Two struts keep the brush pivot of a small sweeping robot from sagging; each pulls between a foot on the pivot rod and a bracket on the hull. Both end pieces have square sockets of 20.3, in line, with their floors 297 apart. An M5 bolt crosses the lower socket 26 from its floor and the upper one 14 from its floor, both in the same direction. The pull is about 200 N, and twice that in jolts. Slush and road salt reach it. The customer is a club with a saw and a bench drill, and wants to be able to replace a bent one. Ten are needed a year.

A straight pull between two square sockets asks for nothing more than a length of square tube. I take 20 x 20 x 2 aluminium, sawn to 297, which the club can copy with a saw and a drill. Aluminium also stands slush without paint.

Two 5.5 holes go through both walls, 26 from the lower end and 14 from the upper. They point the same way, so the tube is drilled in one setting.

The load is small for this section. Across a hole, 144 - 2 x 2 x 5.5 = 122 mm² remain, so 400 N gives 3 MPa. The bolt presses on two walls with 400 / (2 x 2 x 5) = 20 MPa. A narrower tube would carry the pull, but it wouldn't fill the sockets.

CAD program (CadQuery, mm):

```python
"""Strut, along z. z = 0 is on the pivot rod's axis, 18 below the lower socket's floor."""

import cadquery as cq

TUBE = 20
TUBE_WALL = 2
PIVOT_Y = -565
PIVOT_Z = 214
CHEEK_OUT = 104
EYE_W = 26
STRUT_TOP = (168, -385, 468)
STRUT_START = 18
STRUT_BOLT = 14
CLEAR = {2.9: 3.3, 3: 3.4, 4: 4.5, 4.2: 4.5, 5: 5.5, 6: 6.6, 8: 9}

STRUT_FOOT = cq.Vector(CHEEK_OUT + EYE_W / 2, PIVOT_Y, PIVOT_Z)
STRUT_END = round((cq.Vector(*STRUT_TOP) - STRUT_FOOT).Length)


def square_tube(span):
    """Along z."""
    return (
        cq.Workplane("XY", origin=(0, 0, span[0]))
        .rect(TUBE, TUBE)
        .rect(TUBE - 2 * TUBE_WALL, TUBE - 2 * TUBE_WALL)
        .extrude(span[1] - span[0])
    )


holes = (
    cq.Workplane("YZ")
    .pushPoints([(0, STRUT_START + 26), (0, STRUT_END - STRUT_BOLT)])
    .circle(CLEAR[5] / 2)
    .extrude(TUBE, both=True)
)

result = square_tube((STRUT_START, STRUT_END)).cut(holes)
```
